A drone's liquid tank rests on a flat cradle plate, 2 mm thick, and two of these hold up the plate's front edge. Each stands on a carbon spray boom, a level tube of 12 mm whose axis runs 38 mm below the plate's underside. Straight above that axis, 7 mm from its front edge, the plate has a 3.4 mm hole over each support for a 2.9 x 9.5 tapping screw. The boom is threaded through from one side after the plate is in place, and must not turn or slide afterwards. With the tank brimful on the ground, each support bears 25 N downward. Spray and rinsing water run over it. The yearly need is 400, and everything should come apart with hand tools.

With only 25 N to carry and 400 a year to make, this is a piece for powder printing in PA12.

The boom has to slide in late and then stay put, so the lower end is a slit collar. It is 14 mm long, with a 12.3 mm bore, 3 mm walls and a 1.5 mm slit. One M3 screw through two ears closes it, and a hexagonal pocket keeps the nut from turning. The ears point down, away from the plate, where a key reaches them.

A 10 mm round post bridges the distance to the plate. Even with the screw hole in it, 25 N makes only 25 / 74 = 0.3 MPa. It ends in a 14 by 12 mm foot, 4 mm thick, that spreads the load under the plate. A 2.3 mm pilot hole, 8.5 mm deep, takes a tapping screw from above.

The part in OpenSCAD (millimetres):

```openscad
// Boom saddle. Carries the cradle's front edge on the boom.
//
// Heights count from the ground under the drone: the boom's axis lies at z = 175, the plate's underside at z = 213.
// The boom runs along x at y = -56, and the drone's front is toward -y.

$fn = 96;

CLEAR_M3 = 3.4;
PILOT = 2.3;
CLAMP_HALF = 3.75;
SLIT = 1.5;
NUT_TRAP = 5.8;
NUT_SINK = 1.6;
ROD_D = 12;                         // the boom
BRACE_Z = 189;
CROSS_GAP = 14;
CROSS_Y = 56;
COLLAR_WALL = 3;
COLLAR_PLAY = 0.3;
COLLAR_EAR = 5.5;
TANK_ROWS = [[364, 126, 129, 141], [300, 143, 133, 154], [255, 110, 102, 120], [231, 50, 46, 55]];    // z, half width, half depth, corner
TANK_ROUND = 16;
TANK_LOW = TANK_ROWS[len(TANK_ROWS) - 1][0] - TANK_ROUND;
CRADLE_T = 2;
BOOM_Z = BRACE_Z - CROSS_GAP;
CRADLE_Z = TANK_LOW - CRADLE_T;
eps = 0.01;

function ear_x(d) = d / 2 + COLLAR_EAR;

module oblong(length, width, radius) {
    offset(r = radius)
        square([length - 2 * radius, width - 2 * radius], center = true);
}

// The ring and ears of a slit collar: the tube lies along z, the ears along x.
module collar(d, length) {
    cylinder(d = d + COLLAR_PLAY + 2 * COLLAR_WALL, h = length, center = true);
    translate([ear_x(d) - 2.5, 0, 0])
        rotate([90, 0, 0])
            linear_extrude(2 * (CLAMP_HALF + NUT_SINK), center = true)
                oblong(14, 10, 4);
}

// The screw's hole through a collar's ears, with a trap for the nut on either side.
module ear_hole(d) {
    translate([ear_x(d), 0, 0]) {
        for (side = [1, -1])
            rotate([-90 * side, 0, 0])
                translate([0, 0, CLAMP_HALF])
                    rotate(30)
                        cylinder(r = NUT_TRAP / 2 / cos(30), h = 4, $fn = 6);
        rotate([90, 0, 0])
            cylinder(d = CLEAR_M3, h = 2 * (CLAMP_HALF + eps), center = true);
    }
}

// Its bore with lead-ins, its slit and its screw hole.
module open_collar(d, length) {
    r = (d + COLLAR_PLAY) / 2;
    z = length / 2;
    rotate_extrude()
        polygon([
            [0, -z - 3], [r + 0.5, -z - 3], [r + 0.5, -z], [r, 0.5 - z],
            [r, z - 0.5], [r + 0.5, z], [r + 0.5, z + 3], [0, z + 3]
        ]);
    translate([0, -SLIT / 2, -z - 3])
        cube([r + 12, SLIT, 2 * (z + 3)]);
    ear_hole(d);
}

// Lays a collar along the boom, ears down.
module on_boom() {
    translate([0, 0, BOOM_Z])
        rotate([0, 90, 0])
            children();
}

module saddle() {
    difference() {
        union() {
            on_boom() collar(ROD_D, 14);
            translate([0, 0, BOOM_Z])
                cylinder(d = 10, h = CRADLE_Z - BOOM_Z);
            translate([0, 0, CRADLE_Z - 4])
                linear_extrude(4)
                    oblong(14, 12, 3);
        }
        on_boom() open_collar(ROD_D, 14);
        translate([0, 0, CRADLE_Z - 8.5])
            cylinder(d = PILOT, h = 8.5 + eps);
    }
}

translate([0, -CROSS_Y, 0])
    saddle();
```
